- Carries the motors, cell and electronics of a 65 g toy hexacopter.
- Datum: centre, z up from the upper shell's joint, x forward; arms at 30° and every 60°.
- Motors: 7.0 x 20 mm, upright at radius 63.5, rear at z -10.1; 1.1 mN m each; need cooling air.
- Upper shell: 1.4 mm screws at radii 32.4 and 70.8 on every arm.
- Cell: 25 x 31 x 8, underside z -5.7, enters from below; 1.3 mm swelling.
- Board: underside z 7.2; screws at (-4, 13.9), (±10, -10.4); 2.0 mm locating hole at (-2.1, 2.4).
- Switch: 3.5 x 8.5 x 3.7 at x -19.5.
- Battery socket: 5.4 wide, parked below at x -16.8.
- Belly ring: seats at z -1.9; screws at radius 22.3, at 30°, 150°, 270°.
- Hatch: back at z -5.7, pressed in by 0.45 mm to open; 1.4 mm hinge pins at x -22; latch 6 mm wide, rising through the plate from x 14.9 to 20.5, its barb included.
- Cell pad: foam, 11 mm across and 3 mm thick, glued above the cell at z 4.4.
- Leads: two of 0.6 mm along each arm; two of 1.2 mm from the battery socket up to the board.
- Feet: 2.1 mm stems, radius 52, z -18.
- Drops of 1.5 m; 100,000 a year.

So many seats in one piece, 100,000 times a year, call for injection moulding. ABS suits the thread-forming screws and the pressed motors. Walls are 1 mm, growing to about 2.1 mm at the widest part of the pods.

Each arm ends in a pod with a ledge at z -10.1. Four ribs leave 6.8 mm for the 7.0 mm can over 2.8 mm of height, so they crush a little and hold it against 1.1 mN m. Higher up the seat opens, so the motor starts easily. A 4.6 mm hole under the can and two slits in the fin let air in. The fin runs down to z -18 and takes the foot's stem in a 2.0 mm hole.

The battery box opens downward, 26.2 x 32.4 mm at its mouth, with its ceiling 1.3 mm above the cell for swelling. Its roof carries the board's three posts and a 1.7 mm pin. Two jaws under the plate hold the battery socket; one leans in by 0.1 mm and grips it. As drawn, that jaw can't leave a straight-opening mould unharmed: its inner face leans in by 0.25 mm from root to tip, and forcing it out strains it by about 1.5 x 0.9 x 0.25 / 2.4² = 5.9 %, where ABS yields at about 2.5 %. Before the mould is made, the plate needs an opening of 3.2 x 1 mm beside the jaw's inner root, under the switch, through which the mould's upper half forms that face; the model below still lacks this opening. A lip 0.6 mm high locates the upper shell.

The part in build123d (millimetres):

```python
"""Lower shell."""

import math
from functools import cache
from build123d import *

ARMS = (30, 90, 150, 210, 270, 330)
MOTOR_R = 63.5
WALL = 1.0
DRAFT = 1.5
BAY_R, BAY_RADIUS = 27, 21.6
FLARE_RADIUS, FLARE_ANGLE = 30, 25
CHEEK_RADIUS, NOSE_RADIUS, NOSE_ANGLE, TIP_RADIUS = 17, 10, 44, 1.8
LIP_W, LIP_H, LIP_PLAY, LIP_END_R = 0.45, 0.6, 0.1, 66
PILOT_D = 1.1
CLEAR_D = 1.6
COUNTERBORE_D = 3.0
BOSS_D = 3.2
SEAT_BOSS_D = 4.8
ROOT_SCREW_R, ROOT_SEAT_Z, ROOT_JOINT_Z = 32.4, -0.8, 0.2
NOSE_SCREW_R = 70.8
NOSE_SEAT_Z = -4.1
RING_SCREW_R, RING_SCREW_ANGLES, RING_SEAT_Z = 22.3, (30, 150, 270), -5.8
MOTOR_D = 7
MOTOR_Z = -10.1
POWER_WIRE_D = 1.2
LEAD_IN, LAND = 0.3, 2.8  # lead-in of each seat, and the straight length that grips a motor
PLATE_H, PLATE_EDGE = 1.9, 1.2
POD = [(0, 73.2, (69.1, 4.7), (62.3, 7.4), (56, 6.3), (50, 3.5), (44, 1.9), 38.5),
       (-1.8, 73.7, (69.35, 5), (62.3, 7.8), (56, 6.45), (50.2, 3.5), (44.4, 1.7), 40.5),
       (-3.5, 73.7, (69.35, 5.1), (62.3, 8), (56, 6.5), (51, 3.8), (47, 1.8), 45.2),
       (-6, 72.3, (68.5, 4.8), (62, 7.7), (56, 6.3), (51.5, 3.8), (48.7, 1.9), 47.6),
       (-9, 69.7, (66.7, 4.2), (61.3, 6.9), (56, 5.9), (52, 3.8), (49.4, 1.9), 48.4),
       (-12, 66, (63.8, 3.3), (59.5, 5.4), (55.3, 4.9), (52, 3.4), (49.8, 1.8), 48.9),
       (-14.3, 62.4, (60.7, 2.6), (57.4, 4.2), (54.3, 4), (51.8, 3), (49.9, 1.7), 49.2),
       (-16.3, 58.4, (57.3, 1.9), (55.2, 3.1), (53.1, 3.1), (51.3, 2.5), (50, 1.5), 49.4),
       (-18, 54.3, (53.8, 1.3), (52.9, 2.1), (51.9, 2.3), (50.8, 2), (50, 1.2), 49.6)]
POD_ROOM = [(-0.5, 71, (68, 3.5), (62.3, 5.95), (56, 4.85), (50, 2.45), (45.5, 1.1), 43),
            (-1.8, 70.9, (67.9, 3.45), (62.3, 5.9), (56, 4.8), (50.4, 2.45), (46.7, 1), 45),
            (-3.5, 70.7, (67.7, 3.45), (62.2, 5.85), (56, 4.75), (51.3, 2.6), (48.1, 1), 46.9),
            (-6, 70, (67.2, 3.4), (62, 5.75), (56.1, 4.7), (52, 2.7), (49.5, 1.1), 48.7),
            (-9, 68, (65.7, 3.1), (61.2, 5.4), (56.2, 4.5), (52.4, 2.6), (50.2, 1.1), 49.4),
            (-12, 64.2, (62.7, 2.2), (59.2, 4.1), (55.4, 3.7), (52.4, 2.3), (50.6, 1.1), 49.9),
            (-13.5, 61.8, (60.5, 1.8), (57.8, 3.3), (54.7, 3.1), (52.3, 2.1), (50.7, 1), 50.1),
            (-14.8, 59.3, (58.3, 1.4), (56.3, 2.5), (54, 2.5), (52.1, 1.9), (50.8, 0.95), 50.25),
            (-15.9, 56.9, (56.2, 1), (55, 1.8), (53.3, 2), (51.9, 1.7), (50.9, 0.9), 50.4)]
POD_NOSE_ANGLES = (56, 55, 57, 66, 80, 88, 90, 90, 90)
FIN_Z = POD[-1][0]
POD_HOLE_D = 4.6
SLIT_TIP, SLIT_END, SLIT_TIP_D, SLIT_END_D = (54.6, 2.4), (60, 4.3), 0.8, 2
SLIT_Z, SLIT_TOP_Z, SLIT_DRAFT = -13, -8, 2.2  # the slits have these sizes at SLIT_Z
RIB_T, RIB_FROM_R, SEAT_D = 0.9, 57.5, 6.8  # four crush ribs keep the motor from turning
FORKS, FORK_GAP, FORK_W = (26.5, 37.8, 42), 1.15, 3.6  # radius of each fork that grips a motor's two leads on the arm's floor
FOOT_R = 52
STEM_L = 2.1
STEM_HOLE_D = 2
CELL_W, CELL_L, CELL_T, CELL_CORNER = 25, 31, 8, 1  # 802530 pouch with its protection board
CELL_PLAY, CELL_END_PLAY, SWELL_ROOM, CEILING_EDGE = 0.6, 0.7, 1.3, 0.8  # a side at the box's mouth, and over the cell
PAD_D, PAD_T, PAD_SQUEEZE, PAD_PLAY = 11, 3, 0.9, 0.4  # soft open-cell foam, about 10 kPa at 30 %
SOCKET_W = 5.4
SOCKET_L = 6.5
PLUG_L = 6
JAW_L, JAW_H, JAW_GRIP, JAW_PLAY, SHIELD_H, SILL_H = 3, 2.4, 0.1, 0.15, 3.4, 0.7  # the clip in which the socket is parked
LEAD_SLOT_AT, LEAD_SLOT_SIZE = (-3, 19.2), (6.4, 3.6)  # the socket passes through it
GRIP_AT, GRIP_W, GRIP_SQUEEZE = (2, 19.2, 0.8), 2.6, 0.2  # the shells clamp the power lead between a saddle and a rib
RING_Z = -6.7
HATCH_R, HATCH_GAP = 20.5, 0.25
HATCH_Z = RING_Z + WALL
HINGE_X = -22
KNUCKLE_W = 4
PIN_D = 1.4
PIN_L = 1.6
HINGE_PLAY = 0.25
LATCH_SLOT_W = 7.6
STOP_AT, STOP_D, OVERTRAVEL = (17.5, 7.4), 2.2, 0.45  # the hatch presses in past flush, so that the bent barb clears the ring
BOARD_Z = 7.2
BOARD_HOLES = [(-4, 13.9), (-10, -10.4), (10, -10.4)]  # uneven, so that it fits one way only
PILOT_AT = (-2.1, 2.4)
PILOT_PIN_D = 1.7
PILOT_PIN_Z = 8.8
SWITCH_X = -19.5
SWITCH_SIZE = (3.5, 8.5, 3.7)
SWITCH_PLAY = 0.15
POCKET_H = 2.4
LEVER_W = 1.5
LEVER_H = 1.5
SWITCH_TRAVEL = 2
FLOOR_Z = WALL - PLATE_H
OPENING_R = HATCH_R + HATCH_GAP
CEILING_Z = HATCH_Z + CELL_T + SWELL_ROOM
PAD_SEAT_Z = HATCH_Z + CELL_T + PAD_T - PAD_SQUEEZE
BOX_X = CELL_W / 2 + CELL_PLAY + WALL
SOCKET_X = -BOX_X - SOCKET_W / 2
LEVER_Z = FLOOR_Z + SWITCH_SIZE[2] / 2
UP = (Align.CENTER, Align.CENTER, Align.MIN)


def turned(angles):
    return Locations(*[Rot(0, 0, a) for a in angles])


def peg(x, y, d, z0, z1, draft=DRAFT):
    """A round boss or core pin, d across at z1 and wider by its draft at its root z0."""
    root = d + 2 * abs(z1 - z0) * math.tan(math.radians(draft))
    with BuildPart() as part:
        with BuildSketch(Plane.XZ):
            Polygon((0, z0), (root / 2, z0), (d / 2, z1), (0, z1), align=None)
        revolve(axis=Axis.Z)
    return Pos(x, y) * part.part


def block(x, y, length, width, z0, z1, draft=DRAFT):
    """A rib or a blade of steel, length by width at z1 and wider by its draft at its root z0."""
    more = 2 * abs(z1 - z0) * math.tan(math.radians(draft))
    with BuildPart() as part:
        for z, grow in ((z0, more), (z1, 0)):
            with BuildSketch(Plane((x, y, z))):
                Rectangle(length + grow, width + grow)
        loft(ruled=True)
    return part.part


@cache
def star(inset):
    """The outline of both shells at the seam, moved in by inset."""
    centre = BAY_R + BAY_RADIUS
    neck = (centre * math.cos(math.radians(30)), centre / 2 - BAY_RADIUS - inset)
    with BuildLine() as arm:
        flare = JernArc(neck, (1, 0), FLARE_RADIUS + inset, FLARE_ANGLE)
        cheek = JernArc(flare @ 1, flare % 1, CHEEK_RADIUS - inset, -FLARE_ANGLE)
        nose = JernArc(cheek @ 1, cheek % 1, NOSE_RADIUS - inset, -NOSE_ANGLE)
        drop = (nose @ 1).Y - (TIP_RADIUS - inset) * math.cos(math.radians(NOSE_ANGLE))
        side = PolarLine(nose @ 1, drop / math.sin(math.radians(NOSE_ANGLE)), -NOSE_ANGLE)
        mirror(about=Plane.XZ)
        JernArc(side @ 1, side % 1, TIP_RADIUS - inset, 2 * NOSE_ANGLE - 180)
        JernArc(neck, (-1, 0), BAY_RADIUS + inset, -120)
    return Face(Wire([edge.rotate(Axis.Z, a) for a in ARMS for edge in arm.edges()]))


def slab(height, edge, inset):
    """The star from the seam to height, with draft and a rounded edge."""
    way = math.copysign(1, height)
    with BuildPart() as part:
        extrude(star(inset), abs(height) - inset, dir=(0, 0, way))
        draft(part.faces().filter_by(Plane.XY, reverse=True), Plane.XY, way * DRAFT)
        fillet(part.faces().sort_by(Axis.Z)[-1 if way > 0 else 0].edges(), edge - inset)
    return part.part


def lip(inset, height, end):
    """The band between inset and the inside of the wall, on which the shells overlap."""
    with BuildPart() as part:
        with BuildSketch():
            add(star(inset))
            add(star(WALL + (0.2 if inset < WALL - LIP_W else 0)), mode=Mode.SUBTRACT)
            Circle(end, mode=Mode.INTERSECT)
        extrude(amount=height)
    return part.part


def lever_notch():
    return block(-BAY_R, 0, 3 * WALL, LEVER_W + SWITCH_TRAVEL + 4 * SWITCH_PLAY, 0, LEVER_Z + LEVER_H / 2 + 0.2)


@cache
def pod(depth):
    """A motor pod with its fin: the outside at depth 0, the room in it at depth 1."""
    with BuildPart() as part:
        for outer, inner, angle in zip(POD, POD_ROOM, POD_NOSE_ANGLES):
            outer, inner = ([Vector(row[1], 0, row[0]), *(Vector(*p, row[0]) for p in row[2:7]), Vector(row[7], 0, row[0])] for row in (outer, inner))
            side = [a + (b - a) * depth for a, b in zip(outer, inner)]
            ring = [(p.X, p.Y) for p in side] + [(p.X, -p.Y) for p in side[-2::-1]]
            lean = Vector(-1, 0).rotate(Axis.Z, -angle) * (side[1] - side[0]).length
            with BuildSketch(Plane.XY.offset(side[0].Z)):
                make_face(Edge.make_spline(ring, [lean, Vector(-lean.X, lean.Y)], parameters=list(range(len(ring))), scale=False))
        loft()
    return part.part


def cell_box(grow):
    """The inside of the battery box with the pad's pocket, grown by that much."""
    with BuildPart() as part:
        with BuildSketch(Plane.XY.offset(-PLATE_H)):
            RectangleRounded(CELL_W + 2 * (CELL_PLAY + grow), CELL_L + 2 * (CELL_END_PLAY + grow), CELL_CORNER + 0.3 + grow)
        extrude(amount=PLATE_H + CEILING_Z + grow, taper=DRAFT)
        fillet(part.faces().sort_by(Axis.Z)[-1].edges(), CEILING_EDGE + grow)
        add(peg(0, 0, PAD_D + 2 * (PAD_PLAY + grow), CEILING_Z, PAD_SEAT_Z + grow, 10))
    return part.part


def fork(r):
    """Two prongs across an arm's floor, between which the motor's leads are pressed."""
    with BuildPart() as part:
        add(block(r, 0, RIB_T, FORK_W, FLOOR_Z, LIP_H))
        add(block(r, 0, 2 * RIB_T, FORK_GAP, LIP_H, FLOOR_Z, 1), mode=Mode.SUBTRACT)
        with BuildSketch(Plane.YZ.offset(r)):
            Polygon((0, LIP_H - LEAD_IN - FORK_GAP / 2), (FORK_GAP / 2 + LEAD_IN, LIP_H), (-FORK_GAP / 2 - LEAD_IN, LIP_H), align=None)
        extrude(amount=RIB_T, both=True, mode=Mode.SUBTRACT)
    return part.part


def jaw():
    """The springy jaw of the socket's clip: clear of the socket at its root, it leans in and grips with its tip."""
    more = 2 * JAW_H * math.tan(math.radians(0.6))
    with BuildPart() as part:
        for grip, z, grow in ((-JAW_PLAY, -PLATE_H, more), (JAW_GRIP, -PLATE_H - JAW_H, 0)):
            with BuildSketch(Plane((SOCKET_X - SOCKET_W / 2 - RIB_T / 2 + grip, JAW_L / 2 + 0.5, z))):
                Rectangle(RIB_T, JAW_L + grow)
        loft(ruled=True)
    return part.part


@cache
def make_lower_shell():
    rib_top = -LIP_PLAY
    with BuildPart() as room:
        add(slab(-PLATE_H, PLATE_EDGE, WALL))
        with turned(ARMS):
            add(pod(1))
            add(block(MOTOR_R, 0, RIB_T, 4 * MOTOR_D, FIN_Z, rib_top, 0.6), mode=Mode.SUBTRACT)
            add(block((RIB_FROM_R + NOSE_SCREW_R) / 2, 0, NOSE_SCREW_R - RIB_FROM_R, RIB_T, FIN_Z, rib_top, 0.6), mode=Mode.SUBTRACT)
            add(peg(NOSE_SCREW_R, 0, SEAT_BOSS_D, FIN_Z, 0), mode=Mode.SUBTRACT)
    with BuildPart() as part:
        add(slab(-PLATE_H, PLATE_EDGE, 0))
        with turned(ARMS):
            add(pod(0))
        add(room.part, mode=Mode.SUBTRACT)
        add(lip(WALL - LIP_W, LIP_H, LIP_END_R))
        for r in FORKS:
            with turned(ARMS):
                add(fork(r))
        add(lever_notch(), mode=Mode.SUBTRACT)

        # motor seats, vents and sockets for the feet
        with BuildSketch(Plane.XZ):
            Polygon((0, FIN_Z), (POD_HOLE_D / 2 + 0.1, FIN_Z), (POD_HOLE_D / 2, MOTOR_Z), (SEAT_D / 2, MOTOR_Z),
                    (SEAT_D / 2, MOTOR_Z + LAND), (MOTOR_D / 2 + 0.03, MOTOR_Z + LAND + LEAD_IN), (MOTOR_D / 2 + 0.12, -2 * LEAD_IN),
                    (MOTOR_D / 2 + LEAD_IN, 0), (0, 0), align=None)
        seat = revolve(axis=Axis.Z, mode=Mode.PRIVATE)
        with turned(ARMS), Locations((MOTOR_R, 0)):
            add(seat, mode=Mode.SUBTRACT)
        with turned(ARMS):
            add(slits(), mode=Mode.SUBTRACT)
            with Locations((FOOT_R, 0, FIN_Z)):
                Cylinder(STEM_HOLE_D / 2, 2 * STEM_L, align=UP, mode=Mode.SUBTRACT)

        # battery box with the board's posts and pin
        add(cell_box(WALL))
        for x, y in BOARD_HOLES:
            add(peg(x, y, BOSS_D, CEILING_Z, BOARD_Z))
        add(peg(*PILOT_AT, PILOT_PIN_D, CEILING_Z, PILOT_PIN_Z))
        add(cell_box(0), mode=Mode.SUBTRACT)
        for x, y in BOARD_HOLES:
            add(peg(x, y, PILOT_D - 0.04, BOARD_Z, CEILING_Z, 0.6), mode=Mode.SUBTRACT)

        # switch pocket, the socket's clip, the power lead's saddle, hinge posts and hatch stops
        long, wide, _ = SWITCH_SIZE
        for side in (1, -1):
            add(block(SWITCH_X, side * (wide / 2 + SWITCH_PLAY + RIB_T / 2), long + 2 * SWITCH_PLAY + RIB_T, RIB_T, FLOOR_Z, FLOOR_Z + POCKET_H, 0.6))
            for end in (1, -1):
                add(block(SWITCH_X + end * (long / 2 + SWITCH_PLAY + RIB_T / 2), side * wide / 2, RIB_T, 1.6 * RIB_T, FLOOR_Z, FLOOR_Z + POCKET_H, 0.6))
            add(block(HINGE_X, side * (KNUCKLE_W / 2 + PIN_L / 2 + 0.1), PIN_D - 0.2, PIN_L - 0.4, -PLATE_H, HATCH_Z + (PIN_D + HINGE_PLAY) / 2))
            add(peg(STOP_AT[0], side * STOP_AT[1], STOP_D, -PLATE_H, HATCH_Z + OVERTRAVEL))
        add(block(SOCKET_X, SOCKET_L + RIB_T / 2 + LIP_PLAY, SOCKET_W - 2 * WALL, RIB_T, -PLATE_H, -PLATE_H - SILL_H))
        add(jaw())
        add(block(RIB_T / 2 + 0.03 - BOX_X, 0, RIB_T, SOCKET_L + PLUG_L, -PLATE_H, -PLATE_H - SHIELD_H, 0.6))  # the other jaw keeps the plug off the cell
        x, y, z = GRIP_AT
        add(block(x, y - 0.3, RIB_T, GRIP_W + 2.4, FLOOR_Z, z + POWER_WIRE_D / 3, 0.6))
        add(block(x, y, 2 * RIB_T, GRIP_W, z + POWER_WIRE_D, z - (POWER_WIRE_D - GRIP_SQUEEZE) / 2), mode=Mode.SUBTRACT)
        with BuildSketch(Plane.XY.offset(-PLATE_H)):  # ways for the latch and the power lead
            with Locations((BOX_X + 0.1, 0)):
                RectangleRounded(OPENING_R - BOX_X, LATCH_SLOT_W, 0.5, align=(Align.MIN, Align.CENTER))
            with Locations(LEAD_SLOT_AT):
                RectangleRounded(*LEAD_SLOT_SIZE, 0.5)
        extrude(amount=WALL, mode=Mode.SUBTRACT)

        # screw bosses
        with turned(ARMS):
            add(peg(ROOT_SCREW_R, 0, SEAT_BOSS_D, FLOOR_Z, ROOT_JOINT_Z))
            for r, seat_z in ((ROOT_SCREW_R, ROOT_SEAT_Z), (NOSE_SCREW_R, NOSE_SEAT_Z)):
                add(peg(r, 0, COUNTERBORE_D, seat_z - 6, seat_z, 1), mode=Mode.SUBTRACT)
                add(peg(r, 0, CLEAR_D, WALL, seat_z, 0.6), mode=Mode.SUBTRACT)
        with turned(RING_SCREW_ANGLES):
            add(peg(RING_SCREW_R, 0, BOSS_D, -PLATE_H, RING_SEAT_Z + WALL))
            add(peg(RING_SCREW_R, 0, PILOT_D - 0.04, RING_SEAT_Z + WALL, FLOOR_Z, 0.6), mode=Mode.SUBTRACT)
    return part.part


@cache
def slits():
    """The two teardrop vents of a fin, as the steel that forms them."""
    tip, end = Vector(SLIT_TIP), Vector(SLIT_END)
    across = (end - tip).normalized().rotate(Axis.Z, 90)
    with BuildPart() as part:
        for z in (FIN_Z - WALL, SLIT_TOP_Z):
            at_tip, at_end = (across * (d / 2 + (SLIT_Z - z) * math.tan(math.radians(SLIT_DRAFT))) for d in (SLIT_TIP_D, SLIT_END_D))
            with BuildSketch(Plane.XY.offset(z)):
                with BuildLine():
                    outer = SagittaArc(tip + at_tip, end + at_end, 0.3)
                    TangentArc(outer @ 1, end - at_end, tangent=outer % 1)
                    inner = Line(end - at_end, tip - at_tip)
                    TangentArc(inner @ 1, outer @ 0, tangent=inner % 1)
                make_face()
        loft(ruled=True)
        mirror(about=Plane.XZ)
    return part.part


result = make_lower_shell()
```
